The base of a stationary screw compressor needs a floor to carry the machinery, 600 a year. Datum: middle of the floor's top; x right, y rearward; mm.

- Fill a gap of 1,544 (x) by 850 (y) in a welded S235 frame, flush with its top.
- Steel channels, closed below, cross under the floor and support it: 168 wide at x=±400, 100 wide at x=−665 and x=119.
- Drive set, 460 kg: M16 studs at (119,52), (119,408), (430,52), (430,408), (−355,180).
- Oil tank, 140 kg: M12 bolts at x=−664.8 and −255.2, y=−115.6 and −402.4.
- Electrical cabinet: M8 bolts at (92.5,−345), (592.5,−345).
- Panel pins: M6 at (±759,±332).
- Cable clips: M4 screws at 120 pitch, five leftward from (−160,−62), five leftward from (60,−22), one at (−707,20).
- All fasteners go in from above; no spanner reaches into the channels.

The floor has to close the frame, carry about 600 kg and take every fastener from above. I make it a flat S235 plate, 1,544 × 850 × 4 mm, which welds to the frame of the same steel. Laser cutting puts all the holes in at their places in one operation.

The plate needs no folds, because the channels stiffen it. All five drive mounts and the two left tank feet stand over a channel. The two right tank feet are 61 mm beside one.

An M16 thread has a pitch of 2 mm, so 4 mm of plate would hold only two turns. The holes for M16, M12, M8 and M6 are therefore plain pilots of 18.8, 14.8, 10.5 and 8 mm for weld nuts on the underside, which also need no spanner. The cable clips carry almost nothing, and M4 gets 4 / 0.7 = 5.7 turns, so those eleven holes are tapped in the plate itself. The program draws them at the thread's full 4 mm; the laser must cut them at 4 − 0.7 = 3.3 mm, or the tap finds no metal.

The part in FreeCAD (millimetres):

```python
"""Deck. z = 0 is the ground, 140 below the floor's top; x and y run from the floor's middle."""

import math
import FreeCAD as App
import Part
from FreeCAD import Vector

SIDES = (-1, 1)
WELD_NUTS = {6: (8, 11, 5), 8: (10.5, 14, 6.5), 12: (14.8, 19, 10), 16: (18.8, 24, 13)}  # DIN 929: pilot, flats, height
LENGTH = 1550
WIDTH = 1050
DECK = 140
BASE_T = 4
BEAM_W = 100
END_T = 3
POST, MID_POST, MID_X = 100, 80, -30
BOLT_INSET = 18
CORNER_BOLTS = [(70, BOLT_INSET), (BOLT_INSET, 70)]
MID_BOLTS = [(-18, BOLT_INSET), (18, BOLT_INSET)]
GAP = 3
SILL = 2
END_W = WIDTH - 2 * (POST + GAP)
LEFT_W = LENGTH / 2 - POST + MID_X - MID_POST / 2 - 2 * GAP
RIGHT_W = LEFT_W - 2 * MID_X
LEFT_X = -LENGTH / 2 + POST + GAP + LEFT_W / 2
RIGHT_X = LENGTH / 2 - POST - GAP - RIGHT_W / 2
PIN_SIDE = 90
PIN_DEPTH = 16
MOUNT_H = 50
SHAFT_HEIGHT = 225
DRIVE = Vector(-570, 230, DECK + MOUNT_H + SHAFT_HEIGHT)
PAD_Z = -120
FOOT_AT = Vector(215, -50, PAD_Z)
MOTOR_SHAFT_L = 110
HUB_X = 335
HUB_L = 65
JAW_GAP = 30
MOTOR_X = HUB_X + HUB_L + JAW_GAP + MOTOR_SHAFT_L
MOTOR_FEET = [(MOTOR_X + 149 + x, 178 * s) for x in (0, 311) for s in SIDES]
TUBE_T = 6
FIN_H = 10
CORE_SIDE_T = 4
HEADER_CAP_T = 20
OIL_TUBES = 30
OIL_W = OIL_TUBES * (TUBE_T + FIN_H) + FIN_H + 2 * CORE_SIDE_T
AIR_Y = -(OIL_W + HEADER_CAP_T) / 2
TANK = Vector(-460, AIR_Y, DECK)
TANK_BOLT_R = 250
TANK_FEET = (35, 145, 215, 325)
CABINET_BACK = -300
CABINET_BOLTS = [(250 * s, y) for s in SIDES for y in (-45, -160)]
HOLD_PITCH = 120  # clips and ties along a cable


def polar(r, angle, centre=(0, 0)):
    return (centre[0] + r * math.cos(math.radians(angle)), centre[1] + r * math.sin(math.radians(angle)))


def place(x, y, z, turn=0):
    return App.Placement(Vector(x, y, z), App.Rotation(Vector(0, 0, 1), turn))


def holes(d, spots, start, end):
    return [Part.makeCylinder(d / 2, end - start, Vector(x, y, start)) for x, y in spots]


CORNERS = [place(LENGTH / 2 * i, WIDTH / 2 * j, DECK, turn) for i, j, turn in ((-1, -1, 0), (1, 1, 180), (-1, 1, 270), (1, -1, 90))]
MIDDLES = [place(MID_X, WIDTH / 2 * j, DECK, turn) for j, turn in ((-1, 0), (1, 180))]
POST_BOLTS = [tuple(at.multVec(Vector(*b, 0)))[:2] for posts, bolts in ((CORNERS, CORNER_BOLTS), (MIDDLES, MID_BOLTS)) for at in posts for b in bolts]
PANELS = {
    "Left end": (place(-LENGTH / 2, 0, DECK + SILL, -90), END_W),
    "Front left": (place(LEFT_X, -WIDTH / 2, DECK + SILL), LEFT_W),
    "Front right": (place(RIGHT_X, -WIDTH / 2, DECK + SILL), RIGHT_W),
    "Right end": (place(LENGTH / 2, 0, DECK + SILL, 90), END_W),
    "Rear right": (place(RIGHT_X, WIDTH / 2, DECK + SILL, 180), RIGHT_W),
    "Rear left": (place(LEFT_X, WIDTH / 2, DECK + SILL, 180), LEFT_W),
}
PINS = [at.multVec(Vector((w / 2 - PIN_SIDE) * s, PIN_DEPTH, -SILL)) for at, w in PANELS.values() for s in SIDES]
MOUNTS = [(DRIVE.x + x, DRIVE.y + y) for x, y in MOTOR_FEET + [(FOOT_AT.x, FOOT_AT.y)]]
TANK_BOLTS = [polar(TANK_BOLT_R, a, (TANK.x, TANK.y)) for a in TANK_FEET]
CABINET_FEET = [(RIGHT_X + x, CABINET_BACK + y) for x, y in CABINET_BOLTS]
PROBE_CLIPS, SOLENOID_CLIPS = ([(x - HOLD_PITCH * k, y) for k in range(5)] for x, y in ((-160, -62), (60, -22)))  # for two cables
CORNER_CLIP, CLIP_SCREW = (-707, 20), 4
BASE_NUTS = {6: [(p.x, p.y) for p in PINS], 8: POST_BOLTS + CABINET_FEET, 12: TANK_BOLTS, 16: MOUNTS}


def deck_holes():
    """The holes in the top of the base, in whichever of its pieces they fall."""
    top = (DECK - BASE_T, DECK)
    cutters = holes(CLIP_SCREW, PROBE_CLIPS + SOLENOID_CLIPS + [CORNER_CLIP], *top)
    for d, spots in BASE_NUTS.items():
        cutters += holes(WELD_NUTS[d][0], spots, *top)
    return cutters


length, width = LENGTH - 2 * END_T, WIDTH - 2 * BEAM_W
deck = Part.makeBox(length, width, BASE_T, Vector(-length / 2, -width / 2, DECK - BASE_T))
deck = deck.cut(deck_holes())

result = deck
Part.show(result)
```
